A camera head's worm wheel must slip on its shaft at 4 N m, so that a pull on the camera doesn't break teeth. The hub joins wheel and shaft; 200 a year.

Positions are from the wheel's mid-plane. The shaft is 24.98 mm thick and has two dimples of 4.1 mm, 90° apart, at 9.5, with floors 11 from the axis. The wheel, 8 wide with a bore of 30, turns between two dry linings of 30.5 × 38 × 1. Behind the second follow a 2 mm plate that must turn with the hub (bore 30.2, two flats 28.2 apart), a wave spring of 31 × 38 that gives 330 N at 3 mm, and a nut M30 × 1.5, 5 high. The worm leaves 42 mm of diameter beside the wheel, and there are 18 mm of length to each side. The linings must stay dry, and rust must not reach them.

The stack asks for a sleeve with a flange at one end and a thread at the other. I turn it from stainless 303, which cuts cleanly and leaves no rust on the linings.

The 38 mm flange backs the first lining over its whole face. It is 9 mm thick, so two M4 set screws fit in it and reach the shaft's dimples through 6.5 mm of thread. They lock by shape, not by friction alone.

The barrel of 29.96 mm carries the wheel, which turns on it when the clutch slips. Two flats, 28 mm apart, drive the plate. They run 0.5 mm past its place, so it can follow the linings as they wear, and leave 1.5 mm of wall over the 25 mm bore. That is enough for the plate's half of the torque, 2 N m.

The hub ends flush with the nut, 29 mm long in all.

The model, in OpenSCAD:

```openscad
// Clutch hub.

$fn = 96;
eps = 0.01;

SIDES = [1, -1];
SLIP_BORE = 25;
GEAR_FACE = 8;
CLUTCH_D = 30;  // M30 x 1.5
CLUTCH_FLATS = 28;
CLUTCH_FLANGE = [38, 9];
LINING = [30.5, 38, 1];
CLUTCH_PLATE = [40, 2];
CLUTCH_NUT_T = 5;
WAVE_GAP = 3;

CLUTCH_FACE = GEAR_FACE / 2 + LINING[2];
GEAR_END = CLUTCH_FACE + CLUTCH_FLANGE[1];
GEAR_SCREW_Z = CLUTCH_FACE + CLUTCH_FLANGE[1] / 2;
RIGHT = [0, -90, 0];
AFT = [-90, 0, 0];
GEAR_SCREWS = [RIGHT, AFT];
CLUTCH_PLATE_Z = -CLUTCH_FACE - CLUTCH_PLATE[1];
CLUTCH_END = CLUTCH_PLATE_Z - WAVE_GAP - CLUTCH_NUT_T;
FLATS_END = LINING[2] / 2 - CLUTCH_FACE;
CLUTCH_OUT = [
    [CLUTCH_D - 1.64, CLUTCH_END],
    [CLUTCH_D - 0.04, CLUTCH_END + 0.8],
    [CLUTCH_D - 0.04, CLUTCH_FACE],
    [CLUTCH_FLANGE[0], CLUTCH_FACE],
    [CLUTCH_FLANGE[0], GEAR_END - 0.5],
    [CLUTCH_FLANGE[0] - 1, GEAR_END]
];

// Half the section of a turned piece, from diameters and heights.
module section(points) {
    polygon([for (p = points) [p[0] / 2, p[1]]]);
}

// Bore outline, from the top down.
function chamfered_bore(d, z0, z1, size = 0.5) = [
    [d + 2 * size, z1],
    [d, z1 - size],
    [d, z0 + size],
    [d + 2 * size, z0]
];

module block(width, length, z0, z1) {
    translate([-width / 2, -length / 2, z0])
        cube([width, length, z1 - z0]);
}

difference() {
    rotate_extrude()
        section(concat(CLUTCH_OUT, chamfered_bore(SLIP_BORE, CLUTCH_END, GEAR_END)));

    for (side = SIDES)
        translate([0, side * (CLUTCH_FLATS / 2 + 2), 0])
            block(CLUTCH_D, 4, CLUTCH_END - eps, FLATS_END);

    for (way = GEAR_SCREWS)
        translate([0, 0, GEAR_SCREW_Z])
            rotate(way)
                cylinder(d = 4, h = CLUTCH_FLANGE[0]);
}
```
